Between the tank and the battery of a spraying drone, a cross member ties two frame rails together and holds the front ends of the battery's guides.

Datum: the middle of the member; x across, y forward, z from the arms' plane.

1. The rails' inner faces stand at x ±188. M5 screws come through them at y 0, z 12 and -22.
2. Each guide's foot lies against the rear face at x ±146, with M4 threads at z 21 and -31. Its screws must go in from the front, before the tank is fitted.
3. The tank's wall is at y 17 and the battery's at y -15. Height may run from z -40 to 30.
4. On a hard landing each guide puts 108 N down on it.
5. It meets spray and rinsing water.
6. Quantity: 400 a year.

The loads are light: 108 N at 42 mm from the rail is 4.5 N m. Access and end fastening set the shape.

I extrude a closed section in 6063-T6, 20 mm thick and 70 mm tall, with 2 mm walls. It leaves 7 mm to the tank and 5 mm to the battery. Two 10 mm screw ports, each on an inner web, run the full 376 mm at z 12 and -22. Sawn to length and tapped M5 for 17 mm at both ends, they take the rail screws without brackets or welding.

The guide screws pass between the ports and the outer walls. At each one the front wall has a 7.5 mm hole, which lets a 7 mm M4 head through, and the rear wall a 4.5 mm hole, on which the head bears. So the screw clamps one wall and does not crush the hollow section.

The part in CadQuery (millimetres):

```python
"""Divider."""

import cadquery as cq

BOTH = (1, -1)
PITCH = {5: 0.8}  # ISO 261

FRAME_TOP, FRAME_BOTTOM = 30, -40
FRAME_MID = (FRAME_TOP + FRAME_BOTTOM) / 2
RAIL_X = 203
RAIL_W = 30
RAIL_IN = RAIL_X - RAIL_W / 2
DIVIDER_W = 20
DIVIDER_WALL = 2
DIVIDER_PORT_D = 10
WEB_ROWS = (FRAME_MID + 17, FRAME_MID - 17)
GUIDE_SCREW_X = 146
GUIDE_ROWS = (FRAME_MID + 26, FRAME_MID - 26)
GUIDE_ACCESS = 7.5  # the screws pass one wall of the hollow beams and bear on the other
DIVIDER_HOLES = [(s * GUIDE_SCREW_X, z) for s in BOTH for z in GUIDE_ROWS]
DIVIDER_PORTS = [(0, z) for z in WEB_ROWS]

length = 2 * RAIL_IN
height = FRAME_TOP - FRAME_BOTTOM
middle = cq.Workplane("XY", origin=(0, 0, FRAME_MID))
end = cq.Workplane("YZ", origin=(-RAIL_IN, 0, 0))
front = cq.Workplane("XZ", origin=(0, DIVIDER_W / 2, 0))

# hollow beam
cavity = (
    middle.box(length, DIVIDER_W - 2 * DIVIDER_WALL, height - 2 * DIVIDER_WALL)
    .edges("|X")
    .fillet(1)
)
divider = middle.box(length, DIVIDER_W, height).edges("|X").fillet(1).cut(cavity)

# webs with a channel along each
webs = end.pushPoints(DIVIDER_PORTS).rect(DIVIDER_W - DIVIDER_WALL, DIVIDER_WALL).extrude(length)
channels = end.pushPoints(DIVIDER_PORTS).circle(DIVIDER_PORT_D / 2).extrude(length)
bores = end.pushPoints(DIVIDER_PORTS).circle((5 - PITCH[5]) / 2).extrude(length)
divider = divider.union(webs).union(channels).cut(bores)

# tapped ports at both ends
ports = end.pushPoints(DIVIDER_PORTS).circle(5 / 2).extrude(17)
divider = divider.cut(ports).cut(ports.mirror("YZ"))

# guide screws
for d, deep in ((4.5, DIVIDER_W), (GUIDE_ACCESS, 2 * DIVIDER_WALL)):
    divider = divider.cut(front.pushPoints(DIVIDER_HOLES).circle(d / 2).extrude(deep))

result = divider
```
